- Closes the middle of a helicopter's engine bay against fire.
- Datum: x to port, y aft of the mast, z up. The sheet stands at y −247.
- Side plates: inner faces x ±110; M5 screws at y −234, z 440, 590, 740, 900.
- Landing-gear blocks fill x 84 to 110 each side, up to z 412.
- The inside of the body's skin runs from z 331.5 to 999 here. A flexible seal on the sheet's edge bridges up to 15.
- A turning neck, 76 across, passes at (0, 547).
- Grommets, as x, z and hole: (96, 720, 19), (88, 620, 11), (92, 650, 11), (−96, 720, 19), (−96, 684, 8), (−94, 662, 8), (−90, 640, 11), (−90, 612, 19), (−40, 450, 15).
- Ten a year.

Aluminium would melt in a fuel fire. Stainless 304 stands it, and carries no other load here, so 0.38 mm is enough and keeps the sheet light. It is cut by laser with all its holes, then bent.

Two 24 mm flanges turn aft along the side plates, from z 420 to 930, and take the four screws on each side. They also stiffen a sheet that would otherwise drum. Each bend has a 1 mm inside radius.

Below z 414 the sheet narrows to x ±82 and drops between the landing-gear blocks. The 2 mm slits beside them are filled with firewall sealant. So are the 2.4 mm slits along the side plates past the flanges' ends, from z 414 to 420 and from 930 up to the edge seal. At top and bottom it ends at z 990 and 345, close enough to the skin for the edge seal.

The neck gets an 80 mm hole. That leaves a 2 mm ring open, the one gap in the wall, because the neck turns and needs room.

The part in CadQuery (millimetres):

```python
"""Centre firewall. x and z are the aircraft's; y runs aft from the sheet's front face, which stands at y -247."""

import math
import cadquery as cq


def solve(f, low, high):
    """Where f changes its sign."""
    for _ in range(50):
        mid = (low + high) / 2
        low, high = (mid, high) if (f(mid) > 0) == (f(low) > 0) else (low, mid)
    return low


CLEAR = {3: 3.4, 4: 4.5, 5: 5.5, 6: 6.6, 8: 9, 10: 11}
THROUGH = 600

PLATE_X = 110
INPUT_Z = 710
FIREWALL_Y, FIREWALL_T, FIREWALL_Z = -247, 0.38, (420, 930)
FIREWALL_SCREWS = [(FIREWALL_Y + 13, z) for z in (440, 590, 740, 900)]
MAIN_TEETH = (32, 64)
BELT_PITCH = 8
MAIN_BELT = 90


def pitch_radius(teeth):
    return teeth * BELT_PITCH / 2 / math.pi


def open_belt(c, teeth):
    small, large = map(pitch_radius, teeth)
    a = math.asin((large - small) / c)
    return 2 * c * math.cos(a) + small * (math.pi - 2 * a) + large * (math.pi + 2 * a)


CRANK_Z = INPUT_Z - solve(lambda c: open_belt(c, MAIN_TEETH) - MAIN_BELT * BELT_PITCH, 130, 250)

FIREWALL_FLANGE = 24
FIREWALL_R = 1
CLUTCH_HOLE = 80
SLEEVED_HOSE = 16
OIL_HOSE = 16
FIREWALL_PASSES = {"fuel": (96, 720, SLEEVED_HOSE), "generator": (88, 620, 8), "fan": (92, 650, 8), "oil out": (-96, 720, OIL_HOSE), "throttle": (-96, 684, 5), "can": (-94, 662, 5), "loom": (-90, 640, 8), "oil in": (-90, 612, OIL_HOSE),
                   "starter": (-40, 450, 12)}


def centre_firewall_points():
    x, (low, high) = PLATE_X - FIREWALL_R - FIREWALL_T, FIREWALL_Z
    half = [(82, 345), (82, low - 6), (x - 1, low - 6), (x - 1, low), (x, low), (x, high), (x - 1, high), (x - 1, 974), (50, 990)]
    return half + [(-u, v) for u, v in reversed(half)]


def centre_firewall_holes():
    return [(CLUTCH_HOLE, [(0, CRANK_Z)])] + [(bore + 3, [(x, z)]) for x, z, bore in FIREWALL_PASSES.values()]


def firewall_flange():
    """It runs aft along a face of a side plate."""
    t, r = FIREWALL_T, FIREWALL_R
    x, y = PLATE_X - r - t, r + t  # the bend's centre
    k = math.sqrt(0.5)
    return (
        cq.Workplane("XY", origin=(0, 0, FIREWALL_Z[0]))
        .moveTo(PLATE_X, FIREWALL_FLANGE)
        .lineTo(PLATE_X - t, FIREWALL_FLANGE)
        .lineTo(PLATE_X - t, y)
        .threePointArc((x + r * k, y - r * k), (x, t))
        .lineTo(x, 0)
        .threePointArc((x + (r + t) * k, y - (r + t) * k), (PLATE_X, y))
        .close()
        .extrude(FIREWALL_Z[1] - FIREWALL_Z[0])
    )


sheet = cq.Workplane("XZ").polyline(centre_firewall_points()).close().extrude(-FIREWALL_T)
for radius, levels in ((4, (345, 974)), (2, (FIREWALL_Z[0] - 6,)), (30, (990,))):
    corners = sheet.edges("|Y").filter(lambda e: any(abs(e.Center().z - z) < 0.01 for z in levels))
    sheet = corners.fillet(radius)

flange = firewall_flange()
part = sheet.union(flange).union(flange.mirror("YZ"))

screws = (
    cq.Workplane("YZ")
    .pushPoints([(y - FIREWALL_Y, z) for y, z in FIREWALL_SCREWS])
    .circle(CLEAR[5] / 2)
    .extrude(THROUGH, both=True)
)
part = part.cut(screws)

for d, spots in centre_firewall_holes():
    part = part.cut(cq.Workplane("XZ").pushPoints(spots).circle(d / 2).extrude(THROUGH, both=True))

result = part
```
